The driven end of a lift's cross shaft has a 35 mm bore in everything it carries. Measured from the inner face of the column's web, these are a bearing insert at 2 to 46 mm, a lift sprocket hub at 60 to 90 mm, a chain wheel hub at 122 to 182 mm, a second bearing insert up to 225 mm and a safety catch hub at 240 to 313 mm. At 335 mm a tube, 50 mm outside and 34 mm inside, is welded on and carries half the drive to the far side. The lift needs 142 Nm, the catch can lock with 330 Nm, and the drive can reach 390 Nm if it runs against a stop. One machine needs one, so 40 a year.

Every hub slides on from the free end, so the shaft keeps one diameter, 35 mm, over 330 mm. I use bright bar of S355 because the end is welded; a higher-carbon shaft steel would risk cracking beside the weld. A 33.7 mm spigot, 50 mm long, centres the tube.

At 390 Nm the torsion is 390 000 x 16 / (π x 35³) = 46 MPa, before the keyways are counted.

The keys decide more. All are 10 x 8 mm and stand 3 mm into the hub. At 390 Nm the force on a key is 22.3 kN. A key 28 mm long, with 18 mm of straight side, would press at 410 MPa. One of 56 mm, with 46 mm, brings that to 160 MPa. So chain wheel and catch get the long keys. The lift sprocket takes only half the torque and has a hub of 30 mm, so it gets the short one, at about 205 MPa. All three keyways are in line and can be milled in one clamping.

CAD program (FreeCAD, mm):

```python
"""Left stub. It lies along z, and z = 0 is the middle of the machine: the inner face of the column's web is at z = -1195, and the free end stops 5 mm short of it."""

import math
import FreeCAD as App
import Part
from FreeCAD import Vector

SIDES = (-1, 1)
PLATE = 10
TOOTH_W = 9
SPROCKET_L = 30
WHEEL_L = 60
SHAFT_D = 35
SHAFT_X = (-1190, 1190)
CROSS_D, CROSS_WALL, CROSS_X, SPIGOT_L = 50, 8, (-860, 1060), 50  # its ends take fillets of 7 mm, beyond the second bearing, where half of 390 Nm puts a shear of 20 MPa on their throats
CHAIN_X = 1131
DRIVE_X = -1018
INSERT_L = 46
BULKHEAD_X = DRIVE_X + TOOTH_W / 2 + INSERT_L  # the second bearing stands against the chain wheel
CATCH_X = BULKHEAD_X + PLATE
CATCH_HUB_L = 76
BIG_KEY = (10, 8, 28)
LONG_KEY = (10, 8, 56)
KEY_X = [side * (CHAIN_X + TOOTH_W / 2 - SPROCKET_L / 2) for side in SIDES]
LONG_KEY_X = [DRIVE_X + TOOTH_W / 2 - WHEEL_L / 2, CATCH_X + CATCH_HUB_L / 2]


def turned(profile):
    """A profile of (radius, z), revolved about z."""
    points = [Vector(r, 0, z) for r, z in profile]
    face = Part.Face(Part.makePolygon(points + points[:1]))
    return face.revolve(Vector(0, 0, 0), Vector(0, 0, 1), 360)


def oblong(length, width, x, z):
    """A slot along z, centred on (x, 0, z) and facing +x."""
    r, h = width / 2, (length - width) / 2
    a, b = Vector(x, r, z - h), Vector(x, r, z + h)
    c, d = Vector(x, -r, z + h), Vector(x, -r, z - h)
    edges = [
        Part.LineSegment(a, b).toShape(),
        Part.Arc(b, Vector(x, 0, z + h + r), c).toShape(),
        Part.LineSegment(c, d).toShape(),
        Part.Arc(d, Vector(x, 0, z - h - r), a).toShape(),
    ]
    return Part.Face(Part.Wire(edges))


def keyway(shaft, key, d, *places):
    """Seats for parallel keys on the +x side of a shaft along z."""
    width, height, length = key
    for z in places:
        shaft = shaft.cut(oblong(length, width, key_floor(key, d), z).extrude(Vector(height, 0, 0)))
    return shaft


def key_floor(key, d):
    return d / 2 - {10: 5, 8: 4, 6: 3.5}[key[0]]


def stub_profile(end, shoulder):
    """From its free end to the spigot that is welded into the cross tube."""
    way, r, spigot = math.copysign(1, shoulder - end), SHAFT_D / 2, CROSS_D / 2 - CROSS_WALL - 0.15
    return [(r - 1, end), (r, end + way), (r, shoulder), (spigot, shoulder), (spigot, shoulder + way * (SPIGOT_L - 1)), (spigot - 1, shoulder + way * SPIGOT_L)]


LEFT_STUB = stub_profile(SHAFT_X[0], CROSS_X[0])


def solid_of(profile):
    return turned([(0, profile[0][1]), *profile, (0, profile[-1][1])])


# it runs in two bearings, and carries the chain wheel and the catch
stub = solid_of(LEFT_STUB)
stub = keyway(stub, BIG_KEY, SHAFT_D, KEY_X[0])
stub = keyway(stub, LONG_KEY, SHAFT_D, *LONG_KEY_X)

result = stub
Part.show(result)
```
